One ball bearing fixes each rotor of a vacuum pump along its axis. This part keeps that bearing's outer ring in its carrier.

- The bearing is 62 mm outside. Only its outer ring, from 53 mm diameter outward, may be pressed; cage and inner ring run free.
- A shim ring, 50 × 61.8 mm, lies on the outer ring and stands 0.1 mm proud of the carrier's flange.
- The flange is 78 mm square, centred on the shaft, and lies on a thick iron headplate. What holds this part must also hold the carrier.
- Parts of 42 mm diameter turn at up to 2,900 rpm in the middle.
- The rotor pushes the ring outward with 200 N: 180 from a spring and 20 from the gears.
- The open bearing is oiled by spray from this side. The oil reaches 95 °C.
- Two per pump, 800 pumps a year.

A flat plate is enough here, so I cut it by laser from 4 mm S235 and blacken it.

The 56 mm bore decides how well it works. It leaves a band 3 mm wide over the outer ring and stays outside the cage. Round the 42 mm parts it leaves 7 mm all round. The shim's 50 mm bore behind it narrows this to (50 − 42) / 2 = 4 mm, through which the spray reaches the balls.

The shim stands 0.1 mm above the flange, so the plate lands on the shim first. The screws then pull its corners down and keep the ring pressed. If the plate landed on the flange first, the ring could move and the rotor's end gap with it.

Four 6.6 mm holes on a 62 mm square take M6 screws, which pass through the carrier's flange into the headplate and hold both parts. The rotor's push adds only 200 / 4 = 50 N to each. The outline matches the 78 mm flange. Its corners are rounded to 8 mm about the holes, which leaves 4.7 mm of metal beside each.

CAD program (build123d, mm):

```python
"""Clamp plate."""

from build123d import *

M6_CLEAR = 6.6
FIXED_ABUTMENT_D = 56
CLAMP_SIDE, CLAMP_SCREWS, CLAMP_T = 78, 62, 4


def square_of(pitch):
    return [Pos(x * pitch / 2, y * pitch / 2) for x in (-1, 1) for y in (-1, 1)]


bore = FIXED_ABUTMENT_D
thickness = CLAMP_T

with BuildPart() as plate:
    with BuildSketch():
        RectangleRounded(CLAMP_SIDE, CLAMP_SIDE, (CLAMP_SIDE - CLAMP_SCREWS) / 2)
        Circle(bore / 2, mode=Mode.SUBTRACT)
        with Locations(*square_of(CLAMP_SCREWS)):
            Circle(M6_CLEAR / 2, mode=Mode.SUBTRACT)
    extrude(amount=thickness)

result = plate.part
```
